Two equal lengths, joined end to end by a sleeve, make up a hollow drive shaft in a robot's forearm; this part is one of those lengths. It carries 35 N m at peak and turns at 2,400 rpm, with an 18 mm shaft spinning inside it and round it another hollow shaft of 40 mm bore, whose end pieces narrow that to 32 mm. End pieces, turned to suit, enter each end by 15 mm and are joined on for good, with 425.1 mm between their shoulders, and a plain bronze bush of 30 mm bore runs on the outside to centre the shaft. With two in each robot, 1,200 are needed a year.

This can be plain tube, so I buy drawn precision tube in S355, which welds without trouble, and saw it to 425.1 mm. Nothing else is cut into it.

The bush sets the outside. I grind the tube centreless to 29.92 mm, which leaves 0.08 mm in the 30 mm bush; drawn tube is neither round nor smooth enough to run there as it comes. The bore is 25 mm. That gives the inner shaft 3.5 mm of air all round and leaves a wall of 2.46 mm, enough for a bevelled weld through its whole thickness.

Strength isn't the limit: 35 N m × 14.96 mm over a polar moment of 40,300 mm⁴ is 13 MPa. The outside stays 5 mm clear of the surrounding 40 mm bore, but only 1.04 mm clear where the end pieces narrow it to 32 mm.

The model, in build123d:

```python
"""Bend shaft."""

from typing import NamedTuple
from build123d import *

FOREARM_LENGTH = 1257
BEARINGS = {"6902": (15, 28, 7), "6805": (25, 37, 7), "6905": (25, 42, 9), "6808": (40, 52, 7), "6909": (45, 68, 12), "6810": (50, 65, 7), "6812": (60, 78, 10), "6814": (70, 90, 10)}  # ISO 15: bore, outside, width
ROLL_BACK = -346


class Mitre(NamedTuple):
    """A straight mitre gear with a splined hub; levels are measured from the apex."""
    teeth: int
    face: float
    front: float
    back: float
    shoulder: float
    spacer: float
    end: float
    bearing: str
    rows: int
    spline: int
    splined: float

    def seat_end(self):
        return self.shoulder + self.rows * BEARINGS[self.bearing][2] + self.spacer

    def spline_from(self):
        return self.end - SPLINE_RELIEF - self.splined


SPLINE_LENGTHS = {"roll": 36, "bend": 28, "flange": 20}
SPLINE_RELIEF = 10
SMALL_MITRE = Mitre(teeth=16, face=8, front=21.5, back=30, shoulder=35, spacer=0, end=57, bearing="6905", rows=2, spline=16, splined=SPLINE_LENGTHS["flange"])
LARGE_MITRE = Mitre(teeth=25, face=12, front=31.5, back=44, shoulder=52, spacer=0, end=90, bearing="6909", rows=1, spline=28, splined=20)
FLANGE_MITRE = SMALL_MITRE._replace(bearing="6805", rows=3, spacer=27, end=87)
BEND_MITRE = LARGE_MITRE._replace(shoulder=48, rows=2, spacer=50, end=128, splined=SPLINE_LENGTHS["bend"])
STUB_COLLARS = {"roll": 50, "bend": 12, "flange": 12}
GUIDES = {"bend": (30, 35, 25), "flange": (18, 22, 18)}  # ISO 2795, in H7 seats
GUIDE_PLAY = 0.08
GUIDE_SLEEVE = 50  # between its seams
SHAFT_FLOAT = 0.8
SHAFTS = {"roll": (43, 40, 32), "bend": (28, 25, 22.5), "flange": (16, 13, 0)}  # spline's teeth, tube's bore, stub's bore
SHAFT_FROM = {"roll": 266, "bend": 204, "flange": 162}
SHAFT_TO = {shaft: FOREARM_LENGTH + hub - SHAFT_FLOAT for shaft, hub in zip(SHAFTS, (ROLL_BACK, -BEND_MITRE.end, -FLANGE_MITRE.end))}


def tip_d(module, teeth):
    return module * (teeth + 2)


def shaft_d(shaft, under):
    return tip_d(1, SHAFTS[shaft][0]) - under * (shaft in GUIDES)


def shaft_length(shaft):
    """Of a shaft's tube; the bend shaft has two."""
    between = SHAFT_TO[shaft] - SHAFT_FROM[shaft] - 2 * STUB_COLLARS[shaft]
    return (between - GUIDE_SLEEVE) / 2 if shaft == "bend" else between


def make_ring(inside, outside, width):
    with BuildPart() as part:
        with BuildSketch():
            Circle(outside / 2)
            Circle(inside / 2, mode=Mode.SUBTRACT)
        extrude(amount=width)
    return part.part


shaft = "bend"

result = make_ring(SHAFTS[shaft][1], shaft_d(shaft, GUIDE_PLAY), shaft_length(shaft))
```
